The outer end of a driven axle reaches just through its bearing housing, and this cover shuts it off from the dust. Measure from the housing's outer face.

- The housing has a 160 mm bore and six M10 threads on a 188 mm circle.
- The shaft's end and its nut, 120 mm across, turn with the axle. The shaft stands out 5 mm beyond the face.
- 10 mm inside the bore a locating ring, 148 mm inside, has to be held against 10 kN of side thrust.
- A frame rail passes 30 mm outside the face.
- Grease must stay in.
- 120 are needed each year.

Turned from S235 bar, the cover is a shallow cup with a flange.

Its spigot, 159.92 mm in diameter, enters the bore by 10 mm and bears on the locating ring. The recess inside is 144 mm wide, which clears the nut by 12 mm all round. It goes 10 mm beyond the housing's face, so the shaft's end turns with 5 mm to spare.

A flat disc of the flange's 12 mm would leave only 2 mm of floor over that recess. The middle is therefore raised to 18 mm over a diameter of 160, which gives a floor of 8 mm, and the screws outside it keep their 12 mm of flange. With the cover on, 11 mm or more remains to the rail.

The flange is 215 mm across, with six 11 mm holes on 188 mm. It is bedded on sealant, since there is no groove for a ring.

CAD program (CadQuery, mm):

```python
"""Blind cover."""

import cadquery as cq

LEAD_IN = 1
ROLLER_D = 160
COVER_D = 215
COVER_T = 12
COVER_SPIGOT = 10
COVER_CIRCLE = 188
COVER_SCREWS = 6
COVER_HOLE, CAP_D, CAP_H, CAP_ROOM, COVER_RELIEF_D = 11, 160, 18, 10, 144

flange = cq.Workplane("XY").circle(COVER_D / 2).extrude(COVER_T).edges("%CIRCLE").chamfer(LEAD_IN)
spigot = (
    cq.Workplane("XY")
    .circle((ROLLER_D - 0.08) / 2)
    .extrude(-COVER_SPIGOT)
    .faces("<Z")
    .edges()
    .chamfer(LEAD_IN)
)
cap = (
    cq.Workplane("XY")
    .workplane(offset=COVER_T)
    .circle(CAP_D / 2)
    .extrude(CAP_H - COVER_T)
    .faces(">Z")
    .edges()
    .chamfer(LEAD_IN)
)
relief = (
    cq.Workplane("XY")
    .workplane(offset=-COVER_SPIGOT)
    .circle(COVER_RELIEF_D / 2)
    .extrude(COVER_SPIGOT + CAP_ROOM)
)
screw_holes = (
    cq.Workplane("XY")
    .polarArray(COVER_CIRCLE / 2, 30, 360, COVER_SCREWS)
    .circle(COVER_HOLE / 2)
    .extrude(COVER_T)
)

result = (
    flange.union(spigot)
    .union(cap)
    .cut(relief)
    .faces("<Z")
    .edges(cq.selectors.RadiusNthSelector(0))
    .chamfer(LEAD_IN)
    .cut(screw_holes)
)
```
